This part carries and turns silicon wafers of 200 and 300 mm by the middle of their backs, which no metal may touch, with a vacuum of 41 kPa below ambient; a 300 mm wafer asks 0.018 N m when it is accelerated. A robot fork with 90 mm between its tines may come in 10 mm off centre and needs 8 mm free below the wafer. Measured down from the wafer's back, the spindle's hub, 35.9 mm across, has its face at 6 mm, with a 4 mm vacuum bore inside an O-ring and three M3 threads on a 25.4 mm circle; a fixed bearing housing, 35 mm across, ends at 9.5 mm, its bearing to be shielded, and a fixed plate lies at 13.5. It is wiped with diluted isopropanol at 15 to 35 °C; 400 a year.

The fork sets the diameter. At full offset a tine comes to 45 - 10 = 35 mm from the axis, so a chuck 58 mm across leaves 6 mm.

PEI isn't metal, takes diluted isopropanol and machines well. I turn it, mill the grooves and lap the top face, because any tilt grows fivefold at the edge of a 300 mm wafer.

Two ring grooves 2.5 mm wide and three spokes, all 0.6 mm deep, spread the vacuum over about 850 mm². That holds with 850 x 0.041 = 35 N. At a friction of 0.25 and a mean radius of 21 mm it carries 0.18 N m, ten times the demand. Outside the outer groove a land of 1.5 mm seals.

The three screw heads lie 0.8 mm below the face, so the wafer can't touch them.

Underneath, a recess of 36 mm centres the chuck on the hub. Its skirt goes on 3 mm down over the housing with a gap of 0.5 mm, which shields the bearing, and ends 1 mm above the plate.

The model, in FreeCAD:

```python
"""Chuck. The wafer lies on z = 0."""

import FreeCAD as App
import Part
from FreeCAD import Vector

Z = Vector(0, 0, 1)
NY = Vector(0, -1, 0)
CLEAR = {2.5: 2.9, 3: 3.4, 4: 4.5}
SUNK_HEAD = 2.24  # ISO 10642: the head's diameter over the thread's
LEAD_IN = 0.5
BASE_Z = 21  # the height of the machine's base; it cancels out in recess_z
BODY_H = 233
TOP_T = 8  # the thickness of the fixed plate under the chuck
TOP_Z = BASE_Z + BODY_H
CEILING_Z = TOP_Z - TOP_T
CHUCK_D, CHUCK_T, CHUCK_LIFT = 58, 12.5, 1
CHUCK_SCREWS = 3
CHUCK_PCD = 25.4
CHUCK_SINK_D = 8
CHUCK_SINK = 0.8
CHUCK_GROOVES, GROOVE_W, GROOVE_DEPTH, SPOKE_W = (44, 54), 2.5, 0.6, 1.5  # outer diameters of the rings
SPOKE_L, SPOKE_ANGLE = (CHUCK_GROOVES[-1] - GROOVE_W) / 2, 180 / CHUCK_SCREWS  # one between each two screws
CHUCK_MOUTH_D = 7
TOMMY_D, TOMMY_DEPTH, TOMMY_DROP = 2, 9, 3.5  # a hole in the rim
WAFER_Z = TOP_Z + CHUCK_LIFT + CHUCK_T
HUB_D = 36
HUB_Z = 15.5
VACUUM_BORE = 4


def facing(point, way):
    """A place whose z axis points the given way."""
    return App.Placement(point, App.Rotation(Z, way))


def bore(d, depth):
    return Part.makeCylinder(d / 2, depth, Vector(0, 0, -depth))


def drill(d, depth):
    """A hole that ends in the drill's point."""
    point_h = 0.3 * d
    return bore(d, depth).fuse(Part.makeCone(0, d / 2, point_h, Vector(0, 0, -depth - point_h)))


def countersink(d, depth):
    """The clearance hole and seat of an ISO 10642 screw."""
    seat_h = (SUNK_HEAD - 1) * d / 2
    seat = Part.makeCone(d / 2, SUNK_HEAD * d / 2, seat_h, Vector(0, 0, -seat_h))
    return bore(CLEAR[d], depth).fuse(seat)


def half_section(*points):
    """A turned outline from (diameter, z) pairs."""
    corners = [Vector(d / 2, 0, z) for d, z in points]
    return Part.Face(Part.makePolygon(corners + corners[:1]))


def onto_wall(d, z, across, along):
    """The points of a lead-in chamfer, from a face at z onto a wall of diameter d. across and along are the signs of the way that the outline runs."""
    return (d - 2 * across * LEAD_IN, z), (d, z + along * LEAD_IN)


def onto_face(d, z, across, along):
    """The same, from the wall onto the face."""
    return (d, z - along * LEAD_IN), (d + 2 * across * LEAD_IN, z)


recess_z = CEILING_Z + HUB_Z - WAFER_Z
section = half_section((VACUUM_BORE, (VACUUM_BORE - CHUCK_MOUTH_D) / 2), (CHUCK_MOUTH_D, 0), *onto_wall(CHUCK_D, 0, 1, -1),
                       *onto_face(CHUCK_D, -CHUCK_T, -1, -1), *onto_wall(HUB_D, -CHUCK_T, -1, 1), (HUB_D, recess_z), (VACUUM_BORE, recess_z))
chuck = section.revolve(Vector(0, 0, 0), Z, 360)

# two rings and three spokes spread the vacuum
rings = [bore(d, GROOVE_DEPTH).cut(bore(d - 2 * GROOVE_W, GROOVE_DEPTH)) for d in CHUCK_GROOVES]
spoke = Part.makeBox(SPOKE_L, SPOKE_W, GROOVE_DEPTH, Vector(0, -SPOKE_W / 2, -GROOVE_DEPTH))
spokes = [spoke.rotated(Vector(0, 0, 0), Z, i * 360 / CHUCK_SCREWS) for i in range(CHUCK_SCREWS)]
grooves = rings[0].multiFuse(rings[1:] + spokes).removeSplitter()
chuck = chuck.cut(grooves.rotated(Vector(0, 0, 0), Z, SPOKE_ANGLE))

screw = bore(CHUCK_SINK_D, CHUCK_SINK).fuse(countersink(3, CHUCK_T).translated(Vector(0, 0, -CHUCK_SINK)))
screw.translate(Vector(CHUCK_PCD / 2, 0, 0))
for i in range(CHUCK_SCREWS):
    chuck = chuck.cut(screw.rotated(Vector(0, 0, 0), Z, i * 360 / CHUCK_SCREWS))

clear = 1  # the drill starts this far outside the rim
tommy = drill(TOMMY_D, TOMMY_DEPTH + clear)
tommy.Placement = facing(Vector(0, -CHUCK_D / 2 - clear, -TOMMY_DROP), NY)
chuck = chuck.cut(tommy)

result = chuck.removeSplitter()
Part.show(result)
```
